On the idle side of a drone's camera cradle, one flanged ball bearing (4 × 8 × 3 mm, flange 9.2 × 0.6 mm) carries the tilt axle. The block that holds it stands between two upright yoke plates, 28 mm apart, and takes two M2.5 × 8 countersunk screws through each 2 mm plate, 15 mm above and below the tilt axis. Its inner face is 2.8 mm from the cradle's cheek. A 2.2 mm spacer between cheek and bearing touches only the inner ring, and the axle's head, 5.6 mm across and 3 mm high, lies on the bearing's far side. Outwards there are 15 mm of room. A hard landing brings 11 N across the axle, and the camera's weight pulls the bearing towards the cradle with about 5 N. 300 blocks a year.

The steady pull towards the cradle decides how the bearing sits. Its flange faces away from the cradle and rests on the floor of a 9.6 mm counterbore, so the pull presses it home and doesn't rely on the press fit.

The seat below that floor is only 1.8 mm long. The bearing's body is 2.4 mm, so it stands 0.6 mm out of the inner face, and the 2.2 mm spacer then just fills the 2.8 mm gap. The counterbore is 8.2 mm deep and hides the axle's head.

Acetal is light, mills and taps well, and carries 11 N with ease. It also yields enough for a seat bored 0.06 mm under the bearing's 8 mm.

The block is 28 mm wide to fill the gap between the plates, 40 mm high to leave 5 mm beyond each screw, and 10 mm thick. The four M2.5 threads enter its edges 7 mm deep; the screws use 6, and the holes end clear of the counterbore.

CAD program (CadQuery, mm):

```python
"""Tilt bearing block; x points up from the tilt axis, z from the inner face away from the cradle."""

import cadquery as cq

LEAD_IN = 0.3  # chamfer at the mouth of the bearing's seat
BEARING_D = 8
BEARING_W = 3
BEARING_FLANGE_D = 9.2
BEARING_FLANGE_T = 0.6
SEAT_D_ACETAL = BEARING_D - 0.06
TILT_SEAT_L, TILT_COUNTERBORE = BEARING_W - 2 * BEARING_FLANGE_T, BEARING_FLANGE_D + 0.4
YOKE_GAP = 28
YOKE_TAP_DEPTH = 7
BLOCK_T, BLOCK_END = 10, 5
BEARING_BLOCK_SCREWS = (-15, 15)

screws = BEARING_BLOCK_SCREWS

block = (
    cq.Workplane("XY")
    .center((screws[0] + screws[-1]) / 2, 0)
    .rect(screws[-1] - screws[0] + 2 * BLOCK_END, YOKE_GAP)
    .extrude(BLOCK_T)
)
block = (
    block.copyWorkplane(cq.Workplane("XY", origin=(0, 0, BLOCK_T)))
    .cboreHole(SEAT_D_ACETAL, TILT_COUNTERBORE, BLOCK_T - TILT_SEAT_L)
    .edges("%CIRCLE")
    .edges(cq.selectors.RadiusNthSelector(0))
    .edges(">Z")
    .chamfer(LEAD_IN)
)

taps = (
    cq.Workplane("XZ", origin=(0, YOKE_GAP / 2, BLOCK_T / 2))
    .pushPoints([(x, 0) for x in screws])
    .circle(2.5 / 2)
    .extrude(YOKE_TAP_DEPTH)
)

result = block.cut(taps).cut(taps.mirror("XZ"))
```
